The top tray of a rolling cart has an open tube socket in each corner. This part closes it, so that the corner looks finished and wipes clean.

Datum: the socket's axis, at the top of its column.

- The column is 17 mm across. The tray's rim is 1.5 mm higher, and the part should end flush with it.
- Two tray walls stand 7.3 mm from the axis and meet in a 7.3 mm radius round it.
- The socket's mouth is 14.2 mm wide. From 3 mm down, three ribs on a 12.9 mm circle grip whatever is pushed in. The socket is 26 mm deep.
- It is pushed in by thumb, without tools, and must stay in when the tray is wiped or turned over.
- Damp indoor air.
- Needed: 800,000 a year, four to a cart.

This is a plate with a plug under it, moulded in PP in one straight pull.

The plate is 1.5 mm thick, which brings it level with the rim. It is cut from a 19 mm circle, so it covers the 17 mm column. On the two wall sides it follows the tray's corner with 0.2 mm of clearance.

The plug is a hollow skirt 8.5 mm long. The ribs grip only from 3 mm down, so the skirt has a straight 13 mm seat from 3 to 5.5 mm, with 0.1 mm of interference. Below that it tapers to 12.6 mm and finds the socket by itself. A short seat keeps the push light enough for a thumb. The skirt's wall is 0.9 mm at the seat, so it gives a little, and the hollow avoids a thick lump that would sink the visible plate.

The part in OpenSCAD (millimetres):

```openscad
/*
Corner cap. A plate that lies on the front left column (z = 0) and fills the tray's corner, flush with the rim.
The seat of its hollow skirt has the size of the 13 mm tube.
*/

$fn = 96;

DRAFT = 1;  // degrees: the plate's edge and the skirt above its seat
LEAST_DRAFT = 0.5;  // degrees: the bore
EDGE_R = 0.5;
PLAY = 0.2;
CORNER_R = 10;
WALL = 1.7;
BAND_T = 1;
COLUMN_DROP = 1.5;
MOUTH_H = 3;
TUBE_D = 13;
CAP_D = 19;
CAP_H = 8.5;  // its skirt
CAP_WALL = 0.9;
CAP_SEAT = 2.5;  // the straight length that the ribs grip
INSIDE_R = CORNER_R - BAND_T - WALL;

eps = 0.01;

// How far a face with this draft moves over this depth.
function lean(depth, angle) = depth * tan(angle);

seat = TUBE_D / 2;
corner = INSIDE_R - PLAY;
cap_r = CAP_D / 2;

module drafted_disc(r) {
    cylinder(h = COLUMN_DROP, r1 = r, r2 = r - lean(COLUMN_DROP, DRAFT));
}

// Two straight sides with a rounded corner between them, closed by the round edge.
module plate() {
    intersection() {
        drafted_disc(cap_r);
        hull()
            for (p = [[0, 0], [CAP_D, 0], [0, CAP_D]])
                translate(p) drafted_disc(corner);
    }
}

module skirt() {
    top_r = seat + lean(MOUTH_H, DRAFT);
    rotate_extrude()
        polygon([
            [0, eps], [0, -CAP_H], [seat - PLAY, -CAP_H],
            [seat, -MOUTH_H - CAP_SEAT], [seat, -MOUTH_H],
            [top_r, 0], [top_r, eps]  // eps reaches into the plate
        ]);
}

module bore() {
    bore_r = seat - CAP_WALL;
    steps = 16;
    // centre of the fillet, tangent to the drafted wall and the flat end
    fillet_x = bore_r - lean(CAP_H - EDGE_R, LEAST_DRAFT) - EDGE_R / cos(LEAST_DRAFT);
    rotate_extrude()
        polygon(concat(
            [[0, -CAP_H - eps], [bore_r + lean(eps, LEAST_DRAFT), -CAP_H - eps]],
            [for (i = [0:steps])
                let (a = LEAST_DRAFT + (90 - LEAST_DRAFT) * i / steps)
                [fillet_x + EDGE_R * cos(a), -EDGE_R + EDGE_R * sin(a)]],
            [[0, 0]]
        ));
}

difference() {
    union() {
        plate();
        skirt();
    }
    bore();
}
```
